Seen from the side, this cover is the largest face of a tracked mower. It fills the inside of the triangular track loop and keeps hands and branches off the wheels and the drive. Packed mud must stay visible and be easy to hose out.

Positions are (forward, up) in mm from the rear wheel's axle.
- Front wheel (665, 0); drive sprocket (100, 185).
- The track's inner side wraps at 83 mm radius round the wheels and 93 round the sprocket. It must not rub.
- Three tapped M8 posts at (79, −20), (564, −20) and (261, 161). They end 10 mm inboard of the track's outer edge.
- Bolt heads should not stand beyond that edge.
- Left and right sides have the same layout; 600 a year.

I make the cover a flat laser-cut sheet of 1.9 mm steel. It then has no hand, and needs no fold or tool.

The outline is a band round three circles: 61 mm radius near each wheel and 85 near the sprocket. Their centres are moved a little from the axles, and the gap to the running track is 9 mm at its narrowest, beside the sprocket.

Three 9 mm holes take M8 flange bolts. Sheet and head together are 10 mm high, so the heads end level with the track's edge.

For sight and water I cut 64 triangles in four rows, pointing up and down by turns. Their bases run from 8 to 21 mm. The laser cuts graded holes as easily as equal ones, so this visible face gets a pattern at little cost. Powder coating finishes it.

As drawn, the cover misses the need to see and hose out the mud. The triangles reach only from 43 to 286 mm forward of the rear axle and from 34 to 114 mm above it; round the front wheel, round nearly all of the rear wheel and the sprocket, and along the lower run the mud stays hidden, and a hose reaches it only through the gap at the sheet's edge. Before the cover is made, triangles of 14 mm base must be added at the same pitch over all the rest of the face, also before the rear wheel and the sprocket, with 15 mm of sheet left to the edge and to the bolt holes.

The part in build123d (millimetres):

```python
"""Track cover. x points forward and z up; the rear wheel's axle is at x = 33, z = 115."""

from math import acos, atan2, cos, degrees, dist, radians, sin
from build123d import *

SHEET = 1.9
CLEAR = {3: 3.4, 4: 4.5, 5: 5.5, 6: 6.6, 8: 9, 10: 11, 12: 13.5}  # clearance holes
TRACK_COVER = [(27, 117, 61), (695, 117, 61), (127, 285, 85)]  # centres and radii of its three corners
TRACK_COVER_BOLTS = [(112, 95), (597, 95), (294, 276)]
GRILLE_AT, GRILLE_PITCH, GRILLE_ROWS, GRILLE_RISE = (80, 220.5), (14.7, 21.5), (15, 16, 16, 17), 0.78
GRILLE_SIZES = (8, 10, 12, 14, 17, 19, 21, 21, 21, 17, 14, 14, 14, 12, 8, 8, 8)  # each column's triangles


def toward(at, length, angle):
    return at[0] + length * cos(radians(angle)), at[1] + length * sin(radians(angle))


def rise(a, b):
    return degrees(atan2(b[1] - a[1], b[0] - a[0]))


def run_angles(circles):
    """The outward direction of each straight run of a band round circles (x, y, r), anticlockwise."""
    return [rise(a, b) - degrees(acos((a[2] - b[2]) / dist(a[:2], b[:2]))) for a, b in zip(circles, circles[1:] + circles[:1])]


def band_line(circles, grow=0):
    angles = run_angles(circles)
    with BuildLine() as line:
        for k, (x, y, r) in enumerate(circles):
            turn = (angles[k] - angles[k - 1]) % 360
            following = circles[(k + 1) % len(circles)]
            ThreePointArc(*(toward((x, y), r + grow, angles[k - 1] + turn * share) for share in (0, 0.5, 1)))
            Line(toward((x, y), r + grow, angles[k]), toward(following, following[2] + grow, angles[k]))
    return line.wire()


def band(circles, grow=0):
    """The area inside a band drawn round circles (x, y, r)."""
    return Face(band_line(circles, grow))


with BuildPart() as cover:
    with BuildSketch(Plane.XZ):
        add(band(TRACK_COVER))
        for row, count in enumerate(GRILLE_ROWS):
            for column, size in enumerate(GRILLE_SIZES[:count]):
                size, tall = min(size, 17) if row == 3 else size, 1 if (row + column) % 2 == 0 else -1
                with Locations((GRILLE_AT[0] + column * GRILLE_PITCH[0], GRILLE_AT[1] - row * GRILLE_PITCH[1] - tall * GRILLE_PITCH[1] / 7)):
                    h = tall * size * GRILLE_RISE / 3
                    Polygon(*[(-size / 2, -h), (size / 2, -h), (0, 2 * h)][::tall], align=None, mode=Mode.SUBTRACT)
        with Locations(TRACK_COVER_BOLTS):
            Circle(CLEAR[8] / 2, mode=Mode.SUBTRACT)
    extrude(amount=SHEET / 2, both=True)

result = cover.part
```
